Inside a glider's round hull, a central shaft carries the moving battery. This part holds the shaft's aft end on a hull ring. Datum: hull axis, angles from port over the top.

The ring has four M5 threads on a 170 mm circle at 45°. The hull's bore is 185 mm. The shaft comes in a flange with a 30 mm pilot, 4 long, and four M4 screws, 12 long through a 6 mm flange, on a 46 mm circle at 45°. Two 5 mm pins on the neighbouring chassis slide in when the hull is closed, 74 to each side and 4.5 up. A cable socket sits 52 above the axis; it needs an 18 mm opening and two M3 screws, 15 to each side.

Load: about 60 N of weight, and 6.5 N m about the shaft. Every gram here is paid for in buoyancy. Dry air; 30 a year.

All the interfaces lie in one plane, so this is a flat laser-cut disc. I use 6.35 mm 6061-T6, which gives the M4 flange screws a full thread, and anodise it. The diameter is 184 mm, 0.5 mm clear of the bore all round.

The centre hole is 30.3 mm and centres the flange's pilot. Four M4 threads hold the flange, and four 5.5 mm holes take the ring's screws. At 6.5 N m each flange screw sees only 6500 / (4 × 23) = 71 N sideways.

The chassis pins get 5.8 mm holes, 0.4 mm free all round, because they have to be found blind as the hull closes. The socket gets its 18 mm opening and two M3 threads.

Where nothing is fastened I cut five round windows: three of 44 mm below and two of 36 mm above. They save 6600 × 6.35 × 0.0027 = 113 g and leave 12 mm between the lower ones.

CAD program (FreeCAD, mm):

```python
"""Aft support plate."""

import math
import FreeCAD as App
import Part
from FreeCAD import Vector

CLEAR = {2: 2.2, 3: 3.4, 4: 4.5, 5: 5.5, 6: 6.6, 8: 9}
BORE_R = 92.5
BOLT_R = 85
PLATE_T = 6.35
RAIL_Y = 74
RAIL_HIGH = 19.05
RAIL_BOTTOM = -5
RAIL_Z = RAIL_BOTTOM + RAIL_HIGH / 2
GUIDE_PIN_HOLE = 5.8
SUPPORT_R = BORE_R - 0.5
SOCKET_AT = (0, 52)
SOCKET_HOLE = 18
SOCKET_BOLTS = 15
HUB_PILOT_D = 30
HUB_BOLT_R = 23
SIDES = (-1, 1)


def polar(r, angle, centre=(0, 0)):
    return (centre[0] + r * math.cos(math.radians(angle)), centre[1] + r * math.sin(math.radians(angle)))


def circle_of(r, count, start=0, centre=(0, 0)):
    return [polar(r, start + k * 360 / count, centre) for k in range(count)]


def disc(d, z0, z1, at=(0, 0)):
    return Part.makeCylinder(d / 2, abs(z1 - z0), Vector(*at, min(z0, z1)))


HULL_BOLTS = circle_of(BOLT_R, 4, 45)
HUB_BOLTS = circle_of(HUB_BOLT_R, 4, 45)
GUIDE_PINS = [(side * RAIL_Y, RAIL_Z) for side in SIDES]
SOCKET_SCREWS = circle_of(SOCKET_BOLTS, 2, 0, SOCKET_AT)


def support_plate(r, windows, holes):
    """windows: ((x, y), diameter) for the laser; holes: (spots, diameter) for the drill."""
    plate = disc(2 * r, 0, PLATE_T)
    for at, d in [((0, 0), HUB_PILOT_D + 0.3), *windows]:
        plate = plate.cut(disc(d, 0, PLATE_T, at))
    for spots, d in [(HUB_BOLTS, 4), *holes]:
        plate = plate.cut([disc(d, 0, PLATE_T, at) for at in spots])
    return plate


windows = [(SOCKET_AT, SOCKET_HOLE), *((polar(56, a), 44) for a in (210, 270, 330)), *((polar(56, a), 36) for a in (35, 145))]

result = support_plate(SUPPORT_R, windows, [(HULL_BOLTS, CLEAR[5]), (SOCKET_SCREWS, 3), (GUIDE_PINS, GUIDE_PIN_HOLE)])
Part.show(result)
```
